Two long spray lances hang beside a drone's landing legs, each held at two legs. This piece grips the leg and carries the holder of the lance.

- The leg is a 22 mm round tube. Measured from the middle of the grip, 32 mm of it is free above and 78 mm below.
- The lance holder has a flat foot, which must meet this piece 26 mm from the leg's axis. One central M6 screw reaches 11 mm past that face.
- The lance crosses the leg at about 71°, and its exact angle is set at assembly.
- The height on the leg is set by hand, without tools.
- Load: 30 N from the lance, three times that in a jolt, and up to 17 N of jet recoil along the lance, 58 mm from the leg's axis.
- Spray and dirt; 1,200 a year.

It has to hold about 90 N along the leg and 1 N m about it, with only finger torque. At 1 N m an M5 wing screw pulls with roughly 1 kN. With friction of 0.2 on both sides of the bore that holds about 400 N, so a simple slit ring is enough.

The shape is constant along the leg. I saw 28 mm lengths from a 6061-T6 extrusion, ream the bore to 22.1 mm, then slit, drill and tap them. An extruded bore can be 0.2 mm out, too much for the 0.1 mm of play on the leg, so the die leaves it 0.5 mm small for the reamer. The ring has 4 mm of wall and a 2 mm slit.

The foot is 20 mm wide with its face at 26 mm. A single M6 thread in its middle lets the lance holder turn to the right angle before it is tightened. About 15 mm of metal lies behind the face, so the screw stops short of the tube.

The ears stand on the opposite side. The wing screw sits 9 mm outside the ring, which lets its wings, 14 mm in radius, turn clear.

The model, in CadQuery:

```python
"""Leg ring."""

import cadquery as cq

CLEAR = {3: 3.4, 4: 4.5, 5: 5.5, 6: 6.6}
GEAR_D = 22
RING_W, RING_WALL, RING_SLIT, RING_EAR, LEG_RING_FOOT = 28, 4, 2, 8, 26
RING_SCREW, RING_EAR_L = 9, 15  # beyond the ring, so that the wings turn clear of it

d = GEAR_D
foot = LEG_RING_FOOT
r = d / 2 + RING_WALL
ear_end = r + RING_EAR_L

# its foot faces +x, its ears point to -x
foot_block = (
    cq.Workplane("XY")
    .box(foot, 20, RING_W)
    .translate((foot / 2, 0, 0))
    .edges("|Z and >X")
    .fillet(1.5)
)
ears = (
    cq.Workplane("XY")
    .box(ear_end, 2 * RING_EAR, RING_W)
    .translate((-ear_end / 2, 0, 0))
    .edges("|Z and <X")
    .fillet(2)
)
bore = cq.Workplane("XY").workplane(offset=-RING_W / 2).circle(d / 2 + 0.05).extrude(RING_W)
slit = cq.Workplane("XY").box(2 * d, RING_SLIT, RING_W).translate((-d, 0, 0))

ring = (
    cq.Workplane("XY")
    .workplane(offset=-RING_W / 2)
    .circle(r)
    .extrude(RING_W)
    .union(foot_block)
    .union(ears)
    .cut(bore)
    .cut(slit)
)

# Where the wing screw bears; threads are plain, at the major diameter.
seat = cq.Workplane("XZ", origin=(-(r + RING_SCREW), 0, 0))
clearance_hole = seat.circle(CLEAR[5] / 2).extrude(RING_EAR)
ear_thread = seat.circle(5 / 2).extrude(-RING_EAR)
foot_thread = cq.Workplane("YZ").circle(6 / 2).extrude(foot)

result = ring.cut(clearance_hole).cut(ear_thread).cut(foot_thread)
```
